Under each foot of a walking toy this piece closes the hollow foot shell and holds two wheels and a pawl. Origin: foot's middle, on the floor; x right, y forward, z up.

- Foot shell: rim at z 4.5, outline 71 by 39 mm, wall about 2.6 mm. Ribs in it press on the axles from above, and one more lies 0.15 mm over the pawl's pivot, from x 6.15 outward.
- Axles: 2 mm, 16 mm long, along x at z 5.95, y −25 and 23.
- Wheels: 12 mm across, tyre 7 mm wide, hub out to x ±5.9: on the left a sleeve 4.2 mm across, on the right, from x 3.6, a ratchet 10 mm across. The pawl works on the rear one.
- Pawl: 2 mm pivot along x at y −15.5, z 8.3, from x 2.1 to 7.7; its body lies at x 3.9 to 5.9 and must drop freely.
- Shell bosses, 4.6 mm, at (−4, −14) and (−4.5, 13), ending at z 6.5, piloted for 2.3 mm tapping screws.
- At least 2 mm of floor clearance; little room for fingers beside the wheels.
- 200,000 a year, assembled by hand.

Wheels and pawl should simply be laid in, so every bearing is a post with a slot open at the top. The slots are 2.15 mm wide. When the shell goes on, its ribs close them, all but the pawl's inner one, and take the weight from the axles, and the sole only keeps the wheels in line. The rib over the pawl's outer slot holds the whole pivot: the inner end can tilt up only about 0.7 mm, and its slot goes on 1.6 mm above the pivot's middle.

The plate is 2 mm thick, from z 2.5 to 4.5. Its two wheel windows are narrow at the bottom, 11 mm long, because the wheel's chord there is only 9.8 mm. That leaves about 0.6 mm at each end of the tyre for a finger to find. On the right the windows run on to x 6.1 for the ratchet, whose chord there is only 7.2 mm, so the gaps beside the tyre are 1.9 mm long and 2.6 mm wide, still too small for a finger. They widen upward to clear the wheel.

A low rim, 0.3 mm inside the shell's wall, guides the sole on. Two screws enter from below, with their heads sunk in wells, and recesses take the ends of the shell's bosses with 0.1 mm of play all round, which locates the sole.

ABS is tough enough for knocks on the edge. All posts point up and all windows pass straight through, so the mould needs no slides.

CAD program (build123d, mm):

```python
"""Sole."""

import math
from build123d import *

WALL = 1.8  # shells
DRAFT = 1.0
RIB_DRAFT = 0.75
PLAY = 0.2  # between mouldings, and in their running fits
CLEAR_D = 2.5
WELL_D = 4.6
BOSS_D, WELL_BOSS_D, SPIGOT, SCREW_SEAT = 4.6, 7.2, 1, 3  # the head bears SCREW_SEAT from the joint face
SOLE_Z = (2.5, 4.5)
WELT = [(SOLE_Z[1], -34.2, 16.4, -30.4, 19.6, 19.7, 16.4, 34.6, 38.8), (14, -33.8, 16, -30, 19.2, 19.3, 16, 34.2, 38.4)]
UPPER = [(SOLE_Z[1], -33.3, 15.6, -29.6, 18.8, 18.9, 15.7, 33.9, 38), (14, -32.3, 14.8, -28.7, 18, 18.1, 15, 33, 37),
         (23, -29.6, 12.6, -26.4, 15.6, 15.6, 13, 29.5, 32.8), (30.5, -24, 8.5, -21.5, 11, 11, 8.6, 21, 23)]
WHEEL_YS = (-25, 23)
WHEEL_D = 12
TYRE_W = 7
HUB_SLEEVE_D = 4.2
HUB_HALF = 5.9
AXLE_Z = WHEEL_D / 2 - 0.05
WINDOW_HALF, WINDOW_X = 5.5, (-TYRE_W / 2 - 0.6, HUB_HALF + 0.2)  # in the sole
PAWL_AT, PAWL_X, BEARING_X = (-15.5, 8.3), (3.9, 5.9), (6.15, 7.7)
SOLE_SCREWS, SOLE_SEAT_Z = [(-4, -14), (-4.5, 13)], 7.5
PIN_D = 2


def tan(degrees):
    return math.tan(math.radians(degrees))


def on_x(h, a, b):
    return Vector(h, a, b)


def on_z(h, a, b):
    return Vector(a, b, h)


def rect(a0, a1, b0, b1, blend=0):
    return [(a0, b0, blend), (a1, b0, blend), (a1, b1, blend), (a0, b1, blend)]


def flipped(points, side):
    return [(side * a, *rest) for a, *rest in points]


def both(half):
    """A half outline and its mirror image; a point on the middle of a straight edge is dropped."""
    whole = [*half, *((-a, *rest) for a, *rest in half[::-1] if a)]
    return [p for k, p in enumerate(whole) if p[0] or p[1] != whole[k - 1][1]]


def normals(points):
    pairs = list(zip(points, [*points[1:], points[0]]))
    turn = math.copysign(1, sum(p[0] * q[1] - q[0] * p[1] for p, q in pairs))
    return [Vector(p[1] - q[1], q[0] - p[0]).normalized() * turn for p, q in pairs], turn


def inset(points, gaps):
    """The outline moved inward by a gap, or by one for each side."""
    gaps = gaps if isinstance(gaps, list) else [gaps] * len(points)
    inward, turn = normals(points)
    out = []
    for k, (a, b, *blend) in enumerate(points):
        m, n, gap = inward[k - 1], inward[k], (gaps[k - 1] + gaps[k]) / 2
        cross = m.cross(n).Z
        move = (m + n) * (gap / (1 + m.dot(n)))
        if abs(cross) > 0.7:
            move = Vector(gaps[k - 1] * n.Y - gaps[k] * m.Y, gaps[k] * m.X - gaps[k - 1] * n.X) / cross
        out.append((a + move.X, b + move.Y, *(r and max(r - gap * cross * turn / (1 + m.dot(n)), 0.2) for r in blend)))
    return out


def outline(points, h, on):
    spots, blends = [on(h, *p[:2]) for p in points], [p[2] if len(p) > 2 else 0 for p in points]

    def toward(k, j):
        way = spots[j] - spots[k]
        return spots[k] + way.normalized() * blends[k] * min(1, 0.94 * way.length / max(blends[k] + blends[j], 0.01))

    edges = []
    for k in range(len(points)):
        ahead = (k + 1) % len(points)
        if blends[k]:
            edges.append(Edge.make_bezier(toward(k, k - 1), spots[k], toward(k, ahead)))
        edges.append(Edge.make_line(toward(k, ahead), toward(ahead, k)))
    return Wire(edges)


def pad(points, root, tip, on=on_z, draft=DRAFT):
    """An outline drawn from root to tip, narrowing by the draft (widening, if that is negative)."""
    if not draft:
        return Solid.extrude(Face(outline(points, root, on)), on(tip, 0, 0) - on(root, 0, 0))
    return Solid.make_loft([outline(points, root, on), outline(inset(points, abs(tip - root) * tan(draft)), tip, on)], True)


def post(d, at, root, tip, on=on_z, draft=0):
    """A round pad."""
    place, length = Plane(on(root, *at), z_dir=on(tip, 0, 0) - on(root, 0, 0)).rotated((0, 0, 0)), abs(tip - root)
    place = Plane(place.origin, x_dir=place.x_dir * 0.8 + place.y_dir * 0.6, z_dir=place.z_dir)
    return Solid.make_cone(d / 2, d / 2 - length * tan(draft), length, place) if draft else Solid.make_cylinder(d / 2, length, place)


def well(at, seat, way, on, reach=35):
    """The recess for the other half's spigot, the screw's hole and the well for its head."""
    return [post(BOSS_D + PLAY, at, seat - 2 * way, seat + way * SPIGOT, on), post(CLEAR_D, at, seat, seat + way * (SCREW_SEAT + 1), on),
            post(WELL_D, at, seat + way * SCREW_SEAT, seat + way * reach, on, -RIB_DRAFT)]


def placed(points, a, b):
    return [(u + a, v + b, *rest) for u, v, *rest in points]


def footprint(level, ball_y=13):
    z, heel, heel_x, heel_y, arch, ball, toe_x, toe_y, toe = level
    return z, both([(0, heel, 7), (heel_x, heel_y, 10), (arch, -10, 9), (ball, ball_y, 9), (toe_x, toe_y, 10), (0, toe, 7)])


def wheel_windows():
    """Narrow below."""
    low, top = SOLE_Z
    half = [(WINDOW_HALF, low - 1), (WINDOW_HALF, low + 0.4), (WHEEL_D / 2 + 0.3, top + 0.1), (WHEEL_D / 2 + 0.4, top + 3)]
    return [pad(placed(both(half), y, 0), *WINDOW_X, on_x, 0) for y in WHEEL_YS]


low, top = SOLE_Z
with BuildPart() as sole:
    add(Solid.make_loft([outline(inset(footprint(WELT[0])[1], gap), z, on_z) for gap, z in ((0.1, top), (0.15, top - 0.8), (1.3, low))], True))
    rim = inset(footprint(UPPER[0])[1], WALL + 0.3)
    add(pad(rim, top - 0.5, top + 1.5, draft=3) - pad(inset(rim, 1.2), top - 1, top + 2, draft=-3))
    add([pad(flipped(rect(*BEARING_X, y - 3.5, y + 3.5), side), top - 0.5, AXLE_Z + 2) for y in WHEEL_YS for side in (1, -1)])
    add([pad(rect(x0, x1, PAWL_AT[0] - 2.8, PAWL_AT[0] + 2.8), top - 0.5, PAWL_AT[1] + 1.6, draft=RIB_DRAFT) for x0, x1 in (BEARING_X, (PAWL_X[0] - 1.7, PAWL_X[0] - 0.2))])
    add([post(WELL_BOSS_D, at, top - 0.5, SOLE_SEAT_Z, draft=DRAFT) for at in SOLE_SCREWS])
    for (y, z), x0 in [*(((y, AXLE_Z), -9) for y in WHEEL_YS), (PAWL_AT, 1.8)]:  # open bearings
        with BuildSketch(Plane.YZ.offset(x0)):
            with Locations((y, z + 3)):
                SlotCenterToCenter(6, PIN_D + 0.15, rotation=90)
        extrude(amount=9 - x0, mode=Mode.SUBTRACT)
    add([*wheel_windows(), *(pad(rect(-HUB_HALF - 0.2, 0, y - 2.2, y + 2.2), AXLE_Z - HUB_SLEEVE_D / 2 - 0.3, top + 1, draft=0) for y in WHEEL_YS)], mode=Mode.SUBTRACT)
    for at in SOLE_SCREWS:
        add(well(at, SOLE_SEAT_Z, -1, on_z, 8), mode=Mode.SUBTRACT)

result = sole.part
```
